- Sets the spring force in a micro friction motor, and turns with its shaft at 880 rpm.
- Rod: M1 × 0.25, stainless, running right through.
- Spring: 1.4 mm outside, 0.09 mm wire, round the rod on the inner side. It pushes with 8 mN as set and up to 20 mN, and passes up to 6 µN m into this piece in both directions, with no lash.
- The setting must survive vibration at about 110 kHz and many reversals.
- Students adjust it often, with tweezers, while they hold the output shaft. No adhesive on the thread.
- It comes off together with the spring for cleaning.
- Dry room; 10 a year.

The setting has to hold without adhesive and still turn by hand, so the nut makes its own friction. A 0.4 mm slit runs from the bore out through one side, and the bore is pinched 0.02 mm under the rod's size. I estimate a drag of 1 mN m, over a hundred times the 6 µN m that arrives through the spring.

Brass C360 cuts cleanly at this size and runs well on a stainless thread. The nut is turned from bar, tapped, flatted and slit before it is parted off. It is 2.4 mm across and 1 mm thick, with two flats 2 mm apart for the tweezers.

The inner face has a cup 1.3 mm across and 0.2 deep. The spring's 1.4 mm end coil is wound into it, so it grips in both directions and stays with the nut when that comes off. The cup leaves 0.8 mm of thread, about three turns, ample for 20 mN.

The part in CadQuery (millimetres):

```python
"""Nut. Round M1 stiff nut, with two flats for tweezers and a cup for the spring."""

import cadquery as cq

ROD_D = 1
SPRING_D = 1.4
CUP_D, CUP_L, CUP_LEAD = SPRING_D - 0.1, 0.2, 0.05  # the spring's end coil is wound into the cup, where it holds 60 uN m, ten times what the spring passes into the nut
NUT_D, NUT_AF, NUT_T, NUT_EDGE = 2.4, 2, 1, 0.05
NUT_SLIT, NUT_PINCH = 0.4, 0.02  # slit at the rear and pinched this much under the rod's size, it drags with about 1 mN m
UP = (True, True, False)
ABOVE = (True, False, False)

nut = (
    cq.Workplane("XY")
    .circle(NUT_D / 2)
    .extrude(NUT_T)
    .edges("%CIRCLE")
    .chamfer(NUT_EDGE)
    .intersect(cq.Workplane("XY").box(NUT_D, NUT_AF, NUT_T, centered=UP))
    .faces(">Z")
    .workplane(origin=(0, 0, NUT_T))
    .hole(ROD_D - NUT_PINCH)
    .faces(">Z")
    .workplane(origin=(0, 0, NUT_T))
    .cskHole(CUP_D, CUP_D + 2 * CUP_LEAD, 90, depth=CUP_L)
    .cut(cq.Workplane("XY").box(NUT_SLIT, NUT_D, NUT_T, centered=ABOVE))
)

result = nut
```
